Background: the left propeller of a twin-motor aircraft is clamped on an M6 x 1 stud with a right-hand thread. The nut that does this is also the foremost point of the drive.

Requirements:
- It bears on a steel washer 18 mm across.
- The stud stands 9.4 mm out of the washer.
- Clamping force at least 700 N, which takes about 1 N m of tightening.
- The user tightens and loosens it in the field with a plain pin, no spanner.
- The front is to be smooth and rounded, for the air and for hands.
- It turns at up to 12,000 rpm and must be balanced.
- Outdoor use, with grass and dust.
- 3,000 a year.

Balance and a rounded front both point to a turned part. Aluminium 6061-T6 is light and is anodised against wear and weather.

The nut is 14 mm across, which sits well inside the washer, and 23 mm long. After a 6 mm straight land, an arc runs without a kink to a 4 mm flat at the tip.

The thread is 11 mm deep, so the stud's 9.4 mm all go in. Less a chamfer of 0.7 mm at its end, about 1.4 diameters engage, and the stud never reaches the end of the thread. The tapping hole goes on to 14 mm, to give the tap room.

For the pin there is a 2.5 mm cross hole, 18.5 mm from the washer. It goes right through the axis, so it doesn't disturb the balance. The nose is still 8.8 mm thick there, and 1.7 mm of metal separates the hole from the tip of the tapping drill.

CAD program (CadQuery, mm):

```python
"""Spinner nut."""

import cadquery as cq

DRILL_POINT = 0.3  # length of a 118 degree point, in diameters
STUD_D = 6
NUT_D, NUT_L, NUT_LAND, NUT_TIP, NUT_THREAD, NUT_DRILL, NUT_CROSS = 14, 23, 6, 4, 11, (5, 14), (2.5, 18.5)

drill, depth = NUT_DRILL
nut = (
    cq.Workplane("XZ")
    .moveTo(NUT_TIP / 2, NUT_L)
    .lineTo(0, NUT_L)
    .lineTo(0, depth + DRILL_POINT * drill)
    .lineTo(drill / 2, depth)
    .lineTo(drill / 2, NUT_THREAD)
    .lineTo(STUD_D / 2, NUT_THREAD)
    .lineTo(STUD_D / 2, 0)
    .lineTo(NUT_D / 2, 0)
    .lineTo(NUT_D / 2, NUT_LAND)
    .tangentArcPoint((NUT_TIP / 2, NUT_L), relative=False)
    .close()
    .revolve(360, (0, 0, 0), (0, 1, 0))
)
cross = cq.Workplane("YZ").center(0, NUT_CROSS[1]).circle(NUT_CROSS[0] / 2).extrude(NUT_D, both=True)
nut = nut.cut(cross)  # for a tommy bar

result = nut
```
